The last pinion of a robot's gear train must be set closer to its wheel at assembly, to take out the play, and then stay there. Design the piece that holds each of its bearings.

- Bearing: outer ring 47 mm, 14 mm wide, held tight by 0.02 mm but not pinched.
- Housing bore: 55 mm, blind, at least 13 mm deep, in iron or aluminium. Its centre lies 0.15 mm beside the pinion's nominal axis, within 10° of square to the line between pinion and wheel.
- Setting needed: at least 0.1 mm each way along that line. Housing bores may be 0.08 mm out of place, and the mesh has 0.03 mm of play.
- Load: up to 19 kN on one bearing, in both directions.
- Runs in gear oil.
- Two trains with two bearings each: 3,200 a year.

Turning a bush whose bore is off centre moves the pinion without screws or slides. With 0.15 mm of eccentricity, the pinion can move at least 0.12 mm each way along the line of centres. Closing 0.03 mm of play takes 0.03 / (2 tan 20°) = 0.04 mm, and the rest covers the error of the bores.

The bush is turned from C45 tube and ground. Its wall is about 4 mm and its length equals the bearing's 14 mm, so 19 kN presses on 47 × 14 mm with 29 MPa.

An outside of 55.05 mm presses into the housing and locks the setting. That squeeze closes the bore by about 0.03 mm, so the bore is ground larger by as much and ends at 46.98 mm. Chamfers at both ends lead in bush and bearing. The price is that the setting can't be changed later without drawing the bush out of its blind bore.

The bush can't be turned once it is pressed in, and the eye can't find the side where its wall is 0.3 mm thinner. So a line 0.2 mm deep crosses each end face at the thinnest wall, and one shows whichever end faces out of the housing. It points the way the bore is off centre: turning it toward the wheel brings the pinion closer.

The model, in build123d:

```python
"""Eccentric bush. Its outside is drawn as ground, its bore as fitted: the bore is ground to 47.01 mm and closes to 46.98 mm when the bush is pressed in."""

import math
from build123d import *

TIGHT = 0.02
HUB_TIGHT = 0.05
RING_TIGHT = 0.05
BUSH_D, ECCENTRIC = 55, 0.15
MARK_W, MARK_DEPTH = 0.5, 0.2  # of the line across each end face at the thinnest wall
GEAR_BEARING = (20, 47, 14)
WAYS = {"+x": (1, 0, 0), "-x": (-1, 0, 0), "+y": (0, 1, 0), "-y": (0, -1, 0), "+z": (0, 0, 1), "-z": (0, 0, -1)}


def seat(way, level, at=(0, 0)):
    """A place whose z looks along way, at that level of the axis; at gives the other two coordinates."""
    k = "xyz".index(way[1])
    return Plane((*at[:k], level, *at[k:]), x_dir=(0, 1, 0) if way[1] == "x" else (1, 0, 0), z_dir=WAYS[way]).location


def interference(bearing_size):
    return TIGHT if bearing_size[0] <= 100 else RING_TIGHT


def housing_bore(bearing_size):
    return bearing_size[1] - interference(bearing_size)


def polygon(points):
    """A face through corners (u, v) or (u, v, radius)."""
    ends, edges = [], []
    for before, here, after in zip(points[-1:] + points[:-1], points, points[1:] + points[:1]):
        p = Vector(here[:2])
        if len(here) == 2:
            ends.append((p, None, p))
            continue
        a, b = (Vector(before[:2]) - p).normalized(), (Vector(after[:2]) - p).normalized()
        half = math.acos(a.dot(b)) / 2
        leg = here[2] / math.tan(half)
        ends.append((p + a * leg, p + (a + b).normalized() * here[2] * (1 / math.sin(half) - 1), p + b * leg))
    for (start, middle, end), following in zip(ends, ends[1:] + ends[:1]):
        if middle is not None:
            edges.append(Edge.make_three_point_arc(start, middle, end))
        edges.append(Edge.make_line(end, following[0]))
    return Face(Wire(edges))


def turned(profile, axis="z", at=(0, 0)):
    """A profile of (radius, level) or (radius, level, blend) revolved about an axis."""
    return seat("+" + axis, 0, at) * Solid.revolve(Plane.XZ * polygon(profile), 360, Axis.Z)


def rod(d, start, end, axis="z", at=(0, 0)):
    return seat("+" + axis, min(start, end), at) * Solid.make_cylinder(d / 2, abs(end - start))


def hollow(*solids):
    add(list(solids), mode=Mode.SUBTRACT)


def bore_through(d, start, end):
    """Closes a profile from its end back to its start along a chamfered bore."""
    return [(d / 2 + 0.8, end), (d / 2, end - 0.8), (d / 2, start + 0.8), (d / 2 + 0.8, start)]


BUSH_R, BUSH_BORE = (BUSH_D + HUB_TIGHT) / 2, housing_bore(GEAR_BEARING)
BUSH_PROFILE = [(BUSH_R - 0.5, 0), (BUSH_R, 0.5), (BUSH_R, 13.5), (BUSH_R - 0.5, 14), *bore_through(BUSH_BORE - 0.5, 0, 14)]

with BuildPart() as bush:
    add(turned(BUSH_PROFILE))
    hollow(rod(BUSH_BORE, 0, GEAR_BEARING[2], at=(0, -ECCENTRIC)))
    with Locations((0, -BUSH_R, 0), (0, -BUSH_R, GEAR_BEARING[2])):
        Box(MARK_W, 10, 2 * MARK_DEPTH, mode=Mode.SUBTRACT)

result = bush.part
```
